- A toy robot's single motor drives two outputs. This gear rides on a swing arm round a sun gear, and meets one output or the other, depending on the sun's direction.
- All gears: module 0.5, 20 degrees. Sun: 12 teeth, profile shift 0.15, centre 6.32 mm away.
- First output: 30 teeth, shift -0.1, at 10.69 mm. Second: 13 teeth, shift 0.15, at 6.57 mm. Each distance is set 0.06 mm close, to allow for bearing play.
- Heights from the arm's face: the first output's teeth span 0.1 to 3.3 mm, and the other two gears cover that too.
- It turns on a 2.5 mm steel pin, whose head starts at 3.8 mm. Under the head a wave washer, 4.6 mm across and 0.85 high when free, must press with 0.3 to 0.9 N; it gives 0.7 N at 0.5 mm.
- Sun torque 0.026 N m, 0.052 at stall; about 200 rpm. Greased.
- 60,000 a year.

Two things are asked of this gear: to carry tooth load, and to drag a little on its pin so that the arm swings. The centre distance to the sun leaves room for 13 teeth, with a profile shift of 0.1 to fill it.

Height is settled by the washer. At 3.25 mm the gear covers nearly all of the first output's teeth, and leaves 0.55 mm under the pin's head, where the washer presses with about 0.6 N. The end faces are plain, and the root circle of 5.3 mm gives the 4.6 mm washer a full seat.

At stall the sun pushes with 0.052 / 0.003 = 17 N. On 3.2 mm of face, with a form factor of 0.27, that is 40 MPa at the tooth root; acetal yields near 65. The bore is 2.6 mm, 0.1 over the pin, with 1.35 mm of wall to the root. Moulding gives teeth and bore in one shot, gated at a tooth's root so that the washer's track stays smooth.

The model, in FreeCAD:

```python
"""Idler."""

import math

import FreeCAD as App
import Part
from FreeCAD import Vector


def polar(radius, angle):
    return radius * math.cos(math.radians(angle)), radius * math.sin(math.radians(angle))


RUN = 0.1
MODULE = 0.5
BACKLASH = 0.07
ADDENDUM, DEDENDUM, TIP_LIMIT = 1.05, 1.3, 1.2  # in modules
IDLER = (13, 0.1)
IDLER_Z = (92.45, 95.7)
IDLER_PIN_D = 2.5


def bore(at, d, tip, root):
    return Part.makeCylinder(d / 2, root - tip, Vector(*at, tip))


PRESSURE = math.radians(20)


def half_tooth(r, teeth, shift, module):
    """Half the angle that an involute tooth fills at radius r."""
    pitch = module * teeth / 2
    angle = math.acos(min(1, pitch * math.cos(PRESSURE) / r))
    return math.degrees((module * (math.pi / 2 + 2 * shift * math.tan(PRESSURE)) - BACKLASH) / (2 * pitch) + math.tan(PRESSURE) - PRESSURE - math.tan(angle) + angle)


def toothed(teeth, flank, z):
    """The outline of a wheel; flank: radius and half angle at the root, and at three points from there to the tip."""
    edges = []
    for k in range(teeth):
        up, down, ahead = ([Vector(*polar(r, 360 * i / teeth + s * a), z) for r, a in flank] for i, s in ((k, -1), (k, 1), (k + 1, -1)))
        edges += [
            Part.LineSegment(up[0], up[1]).toShape(),
            Part.Arc(up[1], up[2], up[3]).toShape(),
            Part.LineSegment(up[3], down[3]).toShape(),
            Part.Arc(down[3], down[2], down[1]).toShape(),
            Part.LineSegment(down[1], down[0]).toShape(),
            Part.LineSegment(down[0], ahead[0]).toShape(),
        ]
    return Part.Wire(edges)


def flank_radii(teeth, shift, module):
    pitch = module * teeth / 2
    root, tip = pitch + module * (shift - DEDENDUM), pitch + module * min(shift + ADDENDUM, TIP_LIMIT)
    low = max(pitch * math.cos(PRESSURE), root + 0.2 * module)
    return root, low, (low + tip) / 2, tip


def spur(gear, z0, z1):
    """Involute teeth of 20 degrees, the first one on +x."""
    flank = [(r, half_tooth(r, *gear, MODULE)) for r in flank_radii(*gear, MODULE)]
    return Part.Face(toothed(gear[0], flank, z0)).extrude(Vector(0, 0, z1 - z0))


gear = IDLER
levels = IDLER_Z
hole = IDLER_PIN_D + RUN

part = spur(gear, 0, levels[1] - levels[0])
part = part.cut(bore((0, 0), hole, -1, 12))

result = part
Part.show(result)
```
